Design the right half of a folding spreader for an easel, including the stop that locks it open. Take the centre joint as datum.

With the stand open, the right leg's pivot is 235.6 mm to the right and 14 mm above. The partner link mirrors that line to the left. It is a flat strip, 22 mm wide and 4 mm thick, and runs in front of yours at the centre, with a 1.2 mm washer between. At the legs, both links must lie in the same plane.

The joint must stop in this open position, 14 mm below the line of the leg pivots. Folded, the joint has risen and the links hang 18° apart.

Pivots are 5 mm rivets with 1.5 mm heads, and nothing may stand noticeably ahead of these. An inward push on a leg gives 129 N along the link; the stay behind adds 64 N front to back at the joint. A hand may also press the joint down with 100 N. Quantity: 30,000 a year.

To pass behind its partner and still lie level with it at the leg, the link steps back by 4 + 1.2 = 5.2 mm. Folded, the two strips overlap up to 11 / tan 9° ≈ 69 mm from the joint, so the joggle starts at 70 mm.

The stop is part of the same blank. A tail runs 26 mm past the joint, behind the partner, and ends in a lug folded forward over the partner's upper edge. The lug's lower edge is 14.2 mm above this link's own centre line, which makes contact at the required angle. It ends about level with the rivet heads.

The push loads the lug with 129 × 14 / 26 = 69 N. A hand on the joint loads it far more: each leg carries 50 N, so the lug takes 50 × 235.6 / 26 = 453 N. It bears edgewise, 8 mm high and 4 mm thick. At the tail's neck, 11 mm from the contact, the bending stress is 453 × 11 / (4 × 8² / 6) = 117 MPa. The lug also twists the neck, as it bears about 7 mm ahead of the tail's middle; the combined stress is about 220 MPa, against a yield strength of 355 MPa.

The 4 mm S355 strip is set by the hand's load on the stop. The front-to-back bending comes next, with 32 × 235.6 / ((22 − 5.3) × 4² / 6) = 169 MPa across the centre hole. It is blanked, formed, tumbled and powder coated; the holes are 5.3 mm.

The model, in OpenSCAD:

```openscad
// Lock link. Its tail runs on behind the front link; just past centre, the lug lands edgewise on that link's upper edge.

$fn = 96;

PIVOT_HOLE = 5.3;
WIDE_T = 1.2;
LINK_L = 236;
LINK_W = 22;
LINK_END_R = 6;
LINK_T = 4;
LINK_R = 4;
LINK_DROP = 14;  // the centre joint stops this far past the line of the outer pivots
JOGGLE_AT = 70;  // the lock link steps back to lap behind the front link
JOGGLE_ANGLE = 30;
TAIL_L = 26;  // its tail
TAIL_NECK = 15;
TAIL_R = 2;
LUG_W = 8;  // the tail's stop lug, which ends level with the heads
LUG_L = 8.7;
LUG_ANGLE = 75;
JOGGLE = LINK_T + WIDE_T;
JOGGLE_RUN = JOGGLE / tan(JOGGLE_ANGLE);
LUG_X = (JOGGLE + LINK_T / 2) / tan(LUG_ANGLE) + LINK_T / 2 / sin(LUG_ANGLE) - TAIL_L;  // its fold
LINK_ANGLE = asin(LINK_DROP / LINK_L);
LUG_Z = LINK_W / 2 / cos(2 * LINK_ANGLE) + TAIL_L * tan(2 * LINK_ANGLE);
eps = 0.01;

half = LINK_W / 2;
end = LINK_L + LINK_W / 2;
top = LUG_Z + LUG_W;
front = LINK_T / 2;
back = JOGGLE + LINK_T / 2;
tail = -TAIL_L - LINK_T;
tip = [LUG_X - LUG_L * cos(LUG_ANGLE), back - LUG_L * sin(LUG_ANGLE)];

// The unit vector to the left of a heading.
function normal(heading) = [-sin(heading), cos(heading)];

// A polygon from corners [x, y, fillet radius].
module rounded_polygon(corners) {
    n = len(corners);
    polygon([
        for (i = [0 : n - 1])
            let (
                c = corners[i],
                before = corners[(i + n - 1) % n],
                after = corners[(i + 1) % n],
                a = atan2(c[1] - before[1], c[0] - before[0]),
                b = atan2(after[1] - c[1], after[0] - c[0]),
                turn = (b - a + 540) % 360 - 180,
                r = sign(turn) * c[2],
                centre = [c[0], c[1]] + r / cos(turn / 2) * normal(a + turn / 2),
                steps = c[2] > 0 ? ceil($fn * abs(turn) / 360) : 0
            )
            for (k = [0 : steps])
                centre - r * normal(a + turn * k / max(steps, 1))
    ]);
}

// A bent strip, from the corners of its middle line.
module bent_strip(middle, thickness, radius, height) {
    last = len(middle) - 1;
    headings = [
        for (i = [0 : last - 1])
            atan2(middle[i + 1][1] - middle[i][1], middle[i + 1][0] - middle[i][0])
    ];
    function corner(i, side) =
        let (
            a = headings[max(i - 1, 0)],
            b = headings[min(i, last - 1)],
            p = middle[i] + side * thickness / 2 / cos((b - a) / 2) * normal((a + b) / 2),
            r = i == 0 || i == last ? 0
              : side * (b - a) > 0 ? radius
              : radius + thickness
        )
        [p[0], p[1], r];
    left = [for (i = [0 : last]) corner(i, 1)];
    right_reversed = [for (i = [last : -1 : 0]) corner(i, -1)];

    linear_extrude(height, center = true)
        rounded_polygon(concat(left, right_reversed));
}

module strip() {
    bent_strip(
        [tip, [LUG_X, back], [JOGGLE_AT, back], [JOGGLE_AT + JOGGLE_RUN, front], [end + eps, front]],
        LINK_T, LINK_R, 2 * (top + eps)
    );
}

module outline() {
    rotate([90, 0, 0])
        linear_extrude(2 * LINK_W, center = true)
            rounded_polygon([
                [-TAIL_NECK, -half, LINK_END_R],
                [end, -half, LINK_END_R],
                [end, half, LINK_END_R],
                [half, half, LINK_END_R],
                [-TAIL_NECK, top, 0],
                [tail, top, 0],
                [tail, LUG_Z, 0],
                [-TAIL_NECK, LUG_Z, TAIL_R]
            ]);
}

module pivots() {
    for (x = [0, LINK_L])
        translate([x, 0, 0])
            rotate([90, 0, 0])
                cylinder(d = PIVOT_HOLE, h = 2 * LINK_W, center = true);
}

// Rounds the two corners at the lug's tip.
module lug_corners() {
    translate([tip[0], tip[1], top - LUG_W / 2])
        rotate([90, 0, LUG_ANGLE])
            linear_extrude(LINK_T + 2 * eps, center = true)
                for (m = [0, 1])
                    mirror([0, m])
                        translate([0, -LUG_W / 2])
                            difference() {
                                translate([-eps, -eps])
                                    square(TAIL_R + eps);
                                translate([TAIL_R, TAIL_R])
                                    circle(TAIL_R);
                            }
}

module link() {
    difference() {
        intersection() {
            strip();
            outline();
        }
        pivots();
        lug_corners();
    }
}

link();
```
